Housing for the electronics of a mobile toilet robot; 20 a year. It stands upright on the base plate beside the toilet, and a separate cover closes its outer side.

Contents and connections:
- Servo drive 150 × 97 × 31 mm and circuit board 150 × 100 mm, side by side on the back wall, with wires crossing up to 53 mm above its outer face.
- A small contactor, 36 × 28 × 30 mm.
- On top: isolator (22 mm thread, 34 mm deep), camera and fuse (16 mm).
- In front: charging socket and fuse (16 mm). At the rear: a radio receiver.
- Twenty cables through a split rubber strip for a slot of 152 × 24 mm, towards the toilet.

Room: 200 mm long, 80 mm deep, 400 mm high. Just behind it stands a jack bracket, 175 mm high. Screws to the base plate come from below.

About 20 W of heat arises inside. Splashes and wet wiping rule out openings.

The case is a tray of 2 mm steel DC01, laser-cut and folded, so every opening comes from the same cut and no tool is needed. It is painted, and its corner seams are closed with sealant.

It measures 174 × 297 × 58 mm. Cable strip, drive, board and isolator stack up to 24 + 97 + 100 + 34 = 255 mm of the 293 mm inside. The 58 mm depth closes over the wires at 53 mm.

There are no vents. The closed box has about 0.16 m² of surface, which sheds some 30 W at 20 K above the room, against 20 W needed. The drive is screwed flat to the back wall to pass its heat on.

The cable slot lies at the bottom of the back wall. Pressed-in nuts in the floor take three M5 screws from below.

The cover is held by three screws in front but two at the rear. Those sit about 209 and 269 mm up, above the jack bracket, where a key has room.

The part in OpenSCAD (millimetres):

```openscad
// Control case, on the toilet's right side; its corner seams are closed with sealant.
// x runs to the front and y up, both from the case's middle (the base plate is at y = -148.5); z runs outward from the back wall's outer face.

$fn = 96;
eps = 0.01;

SIDES = [-1, 1];  // rear and front along x, bottom and top along y
CORNERS = [[-1, -1], [-1, 1], [1, -1], [1, 1]];
CLEAR_4 = 4.5;
CLINCH_3 = 4.2;  // holes for self-clinching nuts
CLINCH_5 = 6.4;
CASE_L = 174;
CASE_D = 58;
CASE_H = 297;
CASE_T = 2;
CASE_SCREWS = [-101, 0, 101];
CASE_SCREW_Z = 47;
CASE_SCREW_HOLE = 5;
REAR_SCREWS = [60, 120];  // above the jack, where a key has room
CASE_FEET = [-60, 0, 60];
CASE_FOOT_Z = 16;  // the screws stand near the back wall
CASE_MID = 29;
ENTRY_Y = -126;
ENTRY_L = 152;
ENTRY_H = 24;
DRIVE_Y = -58;
DRIVE_HOLES = [for (c = CORNERS) [c.x * 68, c.y * 40]];
BOARD_Y = 44;
BOARD_HOLES = [for (c = CORNERS) [c.x * 70, c.y * 45]];
CONTACTOR_AT = [24, 114];
CONTACTOR_HOLES = [-10, 10];
TOP_PARTS = [  // x and thread
    [52, 16],   // Camera
    [-10, 16],  // Board fuse
    [-48, 22],  // Isolator
];
FRONT_PARTS = [  // y and thread
    [108, 16],  // Fuse holder
    [133, 16],  // Charging socket
];
PANEL_Z = 19;
RECEIVER_Y = 50;
RECEIVER_HOLES = [-22, 22];

DRIVE_SCREWS = concat(
    [for (p = DRIVE_HOLES) [p.x, DRIVE_Y + p.y]],
    [for (x = CONTACTOR_HOLES) [CONTACTOR_AT.x + x, CONTACTOR_AT.y]]
);
STANDOFFS = [for (p = BOARD_HOLES) [p.x, BOARD_Y + p.y]];

function arc(c, r, from, to, steps = 24) =
    [for (i = [0:steps]) let (a = from + (to - from) * i / steps) c + r * [cos(a), sin(a)]];

// The section of a sheet folded up at both ends; the bends' inner radius is its thickness.
module folded(width, t) {
    w = width / 2;
    left = [-w + 2 * t, 2 * t];
    right = [w - 2 * t, 2 * t];
    polygon(concat(
        [[-w, CASE_D]],
        arc(left, 2 * t, 180, 270),
        arc(right, 2 * t, 270, 360),
        [[w, CASE_D], [w - t, CASE_D]],
        arc(right, t, 360, 270),
        arc(left, t, 270, 180),
        [[-w + t, CASE_D]]
    ));
}

// Holes through the back wall, at (x, y).
module back_holes(d, at) {
    for (p = at)
        translate([p.x, p.y, -eps])
            cylinder(d = d, h = CASE_T + 2 * eps);
}

// A hole through the rear (-1) or front (1) wall.
module side_hole(d, side, y, z) {
    translate([0, y, z])
        rotate([0, side * 90, 0])
            cylinder(d = d, h = CASE_L);
}

// A hole through the bottom (-1) or top (1) wall.
module end_hole(d, side, x, z) {
    translate([x, 0, z])
        rotate([-side * 90, 0, 0])
            cylinder(d = d, h = CASE_H);
}

module slot(length, width) {
    hull()
        for (s = SIDES)
            translate([s * (length - width) / 2, 0])
                circle(d = width);
}

module case_sheet() {
    t = CASE_T;
    rotate([90, 0, 0])
        linear_extrude(CASE_H - 4 * t, center = true)
            folded(CASE_L, t);
    rotate([90, 0, 90])
        linear_extrude(CASE_L - 4 * t, center = true)
            folded(CASE_H, t);

    // the walls run on past the bends to the corner seams
    for (x = [-CASE_L / 2, CASE_L / 2 - t])
        translate([x, -(CASE_H - 2 * t - 1) / 2, 3 * t])
            cube([t, CASE_H - 2 * t - 1, CASE_D - 3 * t]);
    for (y = [-CASE_H / 2, CASE_H / 2 - t])
        translate([-CASE_L / 2, y, 3 * t])
            cube([CASE_L, t, CASE_D - 3 * t]);
}

module case_tray() {
    difference() {
        case_sheet();
        for (y = CASE_SCREWS)
            side_hole(CASE_SCREW_HOLE, 1, y, CASE_SCREW_Z);
        for (y = REAR_SCREWS)
            side_hole(CASE_SCREW_HOLE, -1, y, CASE_SCREW_Z);
        for (x = CASE_FEET)
            end_hole(CLINCH_5, -1, x, CASE_FOOT_Z);
    }
}

difference() {
    case_tray();
    translate([0, ENTRY_Y, -eps])
        linear_extrude(CASE_T + 2 * eps)
            slot(ENTRY_L, ENTRY_H);
    back_holes(CLEAR_4, DRIVE_SCREWS);
    back_holes(CLINCH_3, STANDOFFS);
    for (p = TOP_PARTS)
        end_hole(p[1] + 0.3, 1, p[0], CASE_MID);
    for (p = FRONT_PARTS)
        side_hole(p[1] + 0.3, 1, p[0], PANEL_Z);
    for (y = RECEIVER_HOLES)
        side_hole(CLINCH_3, -1, RECEIVER_Y + y, PANEL_Z);
    side_hole(8, -1, RECEIVER_Y, PANEL_Z + 6);
}
```
